A carriage slides on hardened rods of 9.97 mm, at up to 2 mm/s and over 80 mm, and must stay free of play for ten years. Its aluminium block is 40 mm long with a 12 mm bore right through, and one of these is pressed in from each end; a reading window cuts into the bore from 13.25 mm below each face. An M4 hole, square to the bore and 6 mm below the face, holds a spring and a plastic jaw 3.2 mm across that must reach the rod and press it with 21 N. At the end of travel an end block runs against the part with up to 150 N. Side loads reach about 50 N. 800 are needed a year, for use amid saline and bone dust.

Phosphor bronze runs on hard steel with little oil and doesn't rust. The bush is turned, 12.04 mm outside for a press in 12 mm, and its bore is reamed to 10.02 mm, which the press closes to 10 mm.

A round rod in a round bore touches on one line and can roll sideways. So the side opposite the jaw is relieved by 0.3 mm, and the rod lies on two lands about 35° either side, as in a vee. A 3.4 mm hole lets the jaw through the wall. The 21 N holds the rod in the vee up to a side load of 21 x tan 35° = 15 N; beyond that it shifts within the 0.03 mm clearance.

The body is 13 mm long and stops just short of the window. A flange 14 mm across and 2 mm thick sets the depth and takes the end block's blow. A flat on it clocks the bush in the press, so that hole and jaw meet.

The model, in CadQuery:

```python
"""Main bush. Its bore is drawn as pressed: ream it 0.02 over before the press."""

import cadquery as cq

MAIN_D = 10
BUSH_WALL = 1
BUSH_FLANGE = 2
BUSH_RIM = 2
BUSH_FLAT = 0.5
MAIN_BUSH_L = 13
BUSH_PRESS = 0.04
JAW_AT = 6
JAW_HOLE = 3.4
VEE_D = 8
VEE_OFFSET = 1.3


def guide_bush(d, length, relief):
    """Its jaw lies toward -y, and a flat on the flange clocks it in the press. relief: the outline that widens the bore."""
    r, rim = d / 2 + BUSH_WALL + BUSH_PRESS / 2, d / 2 + BUSH_RIM
    bush = (
        cq.Workplane("XZ")
        .polyline([
            (d / 2, 0.2 - length),
            (d / 2 + 0.2, -length),
            (r - 0.3, -length),
            (r, 0.3 - length),
            (r, 0),
            (rim, 0),
            (rim, BUSH_FLANGE - 0.3),
            (rim - 0.3, BUSH_FLANGE),
            (d / 2 + 0.3, BUSH_FLANGE),
            (d / 2, BUSH_FLANGE - 0.3),
        ])
        .close()
        .revolve(360, (0, 0), (0, 1))
    )
    flat = (
        cq.Workplane("XY")
        .box(2 * d, d + BUSH_FLAT - rim, BUSH_FLANGE, centered=False)
        .translate((-d, -d, 0))
    )
    jaw = cq.Workplane("XZ", origin=(0, 0, -JAW_AT)).circle(JAW_HOLE / 2).extrude(r)
    return bush.cut(relief.extrude(length, both=True)).cut(flat).cut(jaw)


vee = cq.Workplane("XY").center(0, VEE_OFFSET).circle(VEE_D / 2)

result = guide_bush(MAIN_D, MAIN_BUSH_L, vee)
```
